Gloved fingers work a latching switch inside a hosed cap lamp (IP65, down to -20 °C). The part asked for covers the switch, seals its hole and passes the push on.

Heights are from the cover's top face:
- The hole is 12 mm across in a 2 mm plate, with a recess round it 16 mm across and 0.3 mm deep.
- The switch's stem is 2.8 mm square. Its top stands at +1.0 mm and travels down by 2.0 mm. The switch's body, 5.8 mm square, has its top at -2.0 mm.
- The switch itself takes 2 N; the finger should need 5 N at most.
- It must be fitted from outside, without glue or a clamping ring.

Yearly number: 100,000.

Silicone stays flexible in the cold, so one compression-moulded boot can be seal, spring and key.

A neck 12.6 mm across is squeezed into the 12 mm hole. Its groove is 1.4 mm high for 1.7 mm of plate, so the boot grips top and bottom as well. The lip below is tapered and only 0.5 mm a side larger than the neck, so that it can be pushed through from outside and strips from the mould.

The cap is 6.8 mm across and hangs on a dome, about 0.3 mm thick, that rises 1.0 mm from neck to cap. Its free ring is only 2.1 mm wide and must let the cap down by 2.3 mm. A dome 0.7 mm thick that rises only 0.4 mm would be stretched by about a third. Even in soft silicone (40 Shore A, about 1.5 MPa) that takes about 6 N, so some 8 N with the switch, against the 5 N allowed. The thin, steep dome stretches by only 6%, from 2.33 to 2.47 mm along its slope. Over its section of 8.4 mm² that takes 0.8 N along the slope, or 0.4 N upright. With bending I expect it to add about 1 N, for 3 N in all, to be tested. At full travel the dome hangs 1.3 mm below its neck, and the switch's spring must lift it back past flat; that is to be tested too. A small nub on top lets a glove find it.

Inside, the cap's ceiling rests 0.3 mm above the stem, so the boot at rest doesn't hold the switch down. At full travel the cap's skirt still clears the switch's body by 0.7 mm.

The part in FreeCAD (millimetres):

```python
"""Button. A rubber boot: its groove grips the cover's roof, and its cap lies over the switch's stem."""

import math

import FreeCAD as App
import Part
from FreeCAD import Vector

SHOULDER_H = 10
ROOF = 2
BUTTON_HOLE_R = 6
DOME_R = 7.2
CAP_R = 3.4
CAP_H = 2.4
RECESS = 0.3
TIGHT = 0.3  # rubber necks and plugs are so much larger a side than their holes
BOARD_T = 1.2
BOARD_Z = -0.2
BOARD_TOP = BOARD_Z + BOARD_T
SWITCH_OUT = 10

neck, bore, skin, lip = BUTTON_HOLE_R + TIGHT, BUTTON_HOLE_R - 0.5, 0.32, TIGHT - ROOF
rise = 1  # of the dome, from neck to cap; a flatter or thicker dome is too stiff for the finger
ceiling = BOARD_TOP + SWITCH_OUT + 0.3 - SHOULDER_H

cap_foot = Vector(CAP_R, 0, rise + skin)
cap_side = Vector(CAP_R, 0, CAP_H - 0.5)
cap_top = Vector(CAP_R - 0.5, 0, CAP_H)
round_middle = Vector(CAP_R - 0.5, 0, CAP_H - 0.5) + Vector(1, 0, 1) * (0.5 * math.sqrt(0.5))
outline = Part.makePolygon([cap_top] + [
    Vector(x, 0, z)
    for x, z in [
        (0, CAP_H), (0, ceiling), (CAP_R - 0.8, ceiling), (CAP_R - 0.8, rise), (CAP_R, rise),
        (bore, 0), (bore, -ROOF - 1), (neck - 0.3, -ROOF - 1), (neck + 0.5, -ROOF - 0.2),
        (neck + 0.5, lip), (neck, lip), (neck, -RECESS), (DOME_R, -RECESS), (DOME_R, 0.2), (bore, skin),
    ]
])

# the dome's outside bulges upwards, with a radius of 20
dome_foot = Vector(bore, 0, skin)
chord = cap_foot - dome_foot
sag = 20 - math.sqrt(20**2 - (chord.Length / 2) ** 2)
dome_middle = (dome_foot + cap_foot) * 0.5 + Vector(chord.z, 0, -chord.x) * (sag / chord.Length)

profile = Part.Wire(
    [
        Part.LineSegment(cap_foot, cap_side).toShape(),
        Part.Arc(cap_side, round_middle, cap_top).toShape(),
    ]
    + outline.Edges
    + [Part.Arc(dome_foot, dome_middle, cap_foot).toShape()]
)
button = Part.Face(profile).revolve(Vector(0, 0, 0), Vector(0, 0, 1), 360)
button = button.fuse(Part.makeSphere(1.3, Vector(0, 0, CAP_H - 0.6), Vector(0, 0, 1), 20, 90, 360))

result = button.removeSplitter()
Part.show(result)
```
